- A lift raises each filter cartridge in an oil mist collector. Its front crossbar is bolted to a seat on either side wall. This part fills the gap between crossbar and seat.
- The gap is 2 mm as drawn, but welding errors make it wider or narrower from bay to bay.
- Datum: midway between two M8 bolts, 40 mm apart on a level line.
- The crossbar's ear is 36 mm high and ends 35 mm behind the datum. It has upright slots, 9 x 15 mm.
- The seat's face is 36 mm high and flat for 50 mm either way. Its slots are level, 9 x 21 mm.
- The crossbar is set up or down by 3 mm and fore or aft by 6 mm, then clamped.
- About 500 N presses down through each joint: half of a 1,400 N gasket force and a 64 kg cartridge, shared by two sides.
- Oil mist wets it. 480 a year.

The gap differs from bay to bay, so I make a loose flat plate that can be swapped for a thinner or thicker one. The standard plate is 2 mm, to suit the gap as drawn.

It is laser cut from S235 sheet, 70 x 36 mm. That matches the height of the ear and seat, and ends flush with the ear. The plate bridges the slots on both sides, so the clamped faces bear on steel round each bolt.

Its two holes are round, 9 mm for M8 and 40 mm apart. The slots in crossbar and seat already give all the adjustment, so the shim can simply travel with its bolts. Slots here would only take away clamping area.

Tumbling removes the laser's burrs, which would hold the faces apart. Zinc plating protects it in the mist and adds only about 8 µm a side, so the thickness stays true. The corners are rounded to 4 mm.

CAD program (OpenSCAD, mm):

```openscad
// Lift shim, drawn lying flat: x runs fore and aft, y is up and z runs across the gap.
// The origin is the datum midway between the bolts, on one face.

$fn = 96;

M8_CLEAR = 9;
CORNER_R = 4;
BRACKET_H = 36;
LIFT_BOLTS = [-40, -80];
SHIM_L = 70;
SHIM_T = 2;  // fills the gap between crossbar and seat; a thinner or thicker plate takes up what the welding leaves
LIFT_SEAT_Y = (LIFT_BOLTS[0] + LIFT_BOLTS[1]) / 2;
eps = 0.01;

length = SHIM_L;
width = BRACKET_H;
t = SHIM_T;
bolts = [for (y = LIFT_BOLTS) [y - LIFT_SEAT_Y, 0]];
bolt_d = M8_CLEAR;
radius = CORNER_R;

// Holes along z, through the thickness t.
module holes(places, d) {
    for (p = places)
        translate([p[0], p[1], -eps])
            cylinder(d = d, h = t + 2 * eps);
}

difference() {
    linear_extrude(t)
        offset(r = radius) offset(delta = -radius)
            square([length, width], center = true);
    holes(bolts, bolt_d);
}
```
